Behind the front bearings of a grease-packed spindle there is an open, hollow block. This part carries the locknut's force to the last inner ring and also keeps the grease from wandering into that hollow.

Take the bearing's rear face as zero, rearward positive. The shaft seat is 120 mm, up to 0.02 mm over size. The inner ring's face is flat from 122 to about 136 mm. The outer ring and cage stand still or turn slower, and must not be touched. The M120 x 2 locknut, 155 mm outside, seats at 15 mm and clamps with about 20 kN. Round all this lies a stationary 168 mm bore, from 0 to 14 mm.

Speed is 200 rpm. Yearly need: 60.

One turned ring can do both jobs. It is 15 mm long, to reach the nut's seat, and has a 120.06 mm bore that slides over the seat.

Against the bearing, a 134 mm hub touches only the inner ring. After 3 mm the ring steps out to a 167 mm disc. Those 3 mm keep the disc off the outer ring and cage and leave a pocket for grease. The disc runs 0.5 mm from the stationary bore over about 11 mm, a long narrow gap that grease hardly crosses at 200 rpm. It needs no rubbing seal and makes no heat.

The disc also gives the nut a full face to bear on. The material is 42CrMo4, hardened and ground on both ends, because faces out of parallel would bend the shaft when the nut is tightened. A 0.5 mm fillet rounds the root of the step.

CAD program (build123d, mm):

```python
"""Front nut spacer. z = 0 is the face under the locknut; z runs forward, and the hub meets the bearing's rear face at z = 15."""

from build123d import *

FRONT_BORE = 120
ABUTMENT_D, SPACER_WALL, SPACER_PLAY = 168, 7, 0.06
SPACER_L = 60
FRONT_RING_L = 15
GREASE_ROOM, BAFFLE_GAP = 3, 0.5  # depth of the grease pocket, and the disc's gap to the stationary bore


def outline(*corners):
    """(radius, z) points from (diameter, z) corners; a third number chamfers that corner."""
    spots, points = [Vector(c[0] / 2, c[1]) for c in corners], []
    for k, (corner, spot) in enumerate(zip(corners, spots)):
        if len(corner) == 2:
            points.append(spot)
        else:
            points += [spot + (spots[j % len(spots)] - spot).normalized() * corner[2] for j in (k - 1, k + 1)]
    return [(round(p.X, 4), round(p.Y, 4)) for p in points]


def section(points, fillets=()):
    """Half section to revolve about z; fillets are (radius, z, size)."""
    with BuildSketch(Plane.XZ) as sketch:
        Polygon(*points, align=None)
        for r, z, size in fillets:
            fillet(sketch.vertices().sort_by_distance((r, z))[0], size)
    return sketch.sketch


ROOT_R = 0.5
INNER_SPACER = (FRONT_BORE + SPACER_PLAY, FRONT_BORE + 2 * SPACER_WALL, SPACER_L)
FRONT_RING = (*INNER_SPACER[:2], FRONT_RING_L, ABUTMENT_D - 2 * BAFFLE_GAP)
SPACER_EDGE = 0.5


def nut_spacer(bore, hub, length, disc):
    edge, step = SPACER_EDGE, length - GREASE_ROOM
    with BuildPart() as spacer:
        revolve(section(outline((bore, 0, edge), (disc, 0, edge), (disc, step, edge), (hub, step), (hub, length, edge), (bore, length, edge)),
                        [(hub / 2, step, ROOT_R)]), Axis.Z)
    return spacer.part


result = nut_spacer(*FRONT_RING)
```
